Where the leads of a folding drone arm enter the electronics hub, the cable way has to be shut against chemical mist. The way is 28 mm wide and 32 mm high with 5.5 mm corner radii, and 24 mm long. Through it, centred 5 mm above its middle, run two 4.2 mm supply leads side by side with a 2 mm signal lead on top; they already carry a 15.6 x 8.2 mm plug when the closure is fitted, and they slide up to 23 mm as the arm folds. It must come out by hand for service, and 1,920 are needed a year.

Leads that slide and a plug that is already on rule out a potted or threaded gland. A soft block that opens sideways does the job, so I cut it by laser from 8 mm closed-cell foam, which doesn't soak up spray and needs no mould.

The outline is 28.6 x 32.6 mm, 0.6 mm over the cable way each way, so it holds by its own squeeze. A round-ended slot, 9 mm wide and 4.2 mm high, 4.5 mm above the middle, takes the supply pair. A smaller one, 2.6 x 2 mm, centred 2.3 mm above the first and open into it, takes the signal lead. Each is 0.6 mm wider than what it holds. Pressing the bung in takes that up; the soft foam then only touches the leads and still lets them slide.

A plain 9 mm hole wouldn't stop mist: it is 64 mm² and the leads fill only 31, so about half of it would stay open above and below the supply pair. Pressed in, the two slots together are 33.5 mm² and the leads fill 30.9. That leaves about 3 mm² in narrow gaps, which is enough against mist, not against a jet.

From the slots a 0.6 mm slit runs out through the top edge, so the bung slips over the leads behind the plug. Pressing the bung in takes up the same 0.6 mm and closes the slit.

The part in FreeCAD (millimetres):

```python
"""Cable bung."""

import FreeCAD as App
import Part
from FreeCAD import Vector

RUBBER_GRIP = 0.6
HUB_GAP = 40
PIVOT_UP = 8
FORK_CORNER = 5.5
TUNNEL_W, TUNNEL_H = 28, 32  # cable way
TUNNEL_Z = HUB_GAP / 2 - PIVOT_UP
BUNG_T = 8
SUPPLY_D, SUPPLY_Z = 4.2, 16.5  # two leads side by side
SIGNAL_D, SIGNAL_UP = 2, 2.3  # one lead, in the hollow on top of the pair
BUNG_SLIT = 0.6  # the slots for the leads are wider by as much


def slot(length, width, y):
    """Slot along x, centred on x = 0, through the thickness of the bung."""
    r = width / 2
    x = length / 2 - r
    edges = [
        Part.LineSegment(Vector(-x, y - r, 0), Vector(x, y - r, 0)).toShape(),
        Part.Arc(Vector(x, y - r, 0), Vector(x + r, y, 0), Vector(x, y + r, 0)).toShape(),
        Part.LineSegment(Vector(x, y + r, 0), Vector(-x, y + r, 0)).toShape(),
        Part.Arc(Vector(-x, y + r, 0), Vector(-x - r, y, 0), Vector(-x, y - r, 0)).toShape(),
    ]
    return Part.Face(Part.Wire(edges)).extrude(Vector(0, 0, BUNG_T))


def make_bung():
    """About the middle of the cable way. Pushed in, it closes its slit."""
    w, h = TUNNEL_W + RUBBER_GRIP, TUNNEL_H + RUBBER_GRIP
    bung = Part.makeBox(w, h, BUNG_T, Vector(-w / 2, -h / 2, 0))
    corners = [e for e in bung.Edges if e.BoundBox.ZLength > BUNG_T / 2]
    bung = bung.makeFillet(FORK_CORNER, corners)

    supply_y = SUPPLY_Z - TUNNEL_Z
    supply = slot(2 * SUPPLY_D + BUNG_SLIT, SUPPLY_D, supply_y)
    slit = Part.makeBox(BUNG_SLIT, TUNNEL_H, BUNG_T, Vector(-BUNG_SLIT / 2, supply_y, 0))
    signal = slot(SIGNAL_D + BUNG_SLIT, SIGNAL_D, supply_y + SIGNAL_UP)
    return bung.cut(supply).cut(slit).cut(signal).removeSplitter()


result = make_bung()
Part.show(result)
```
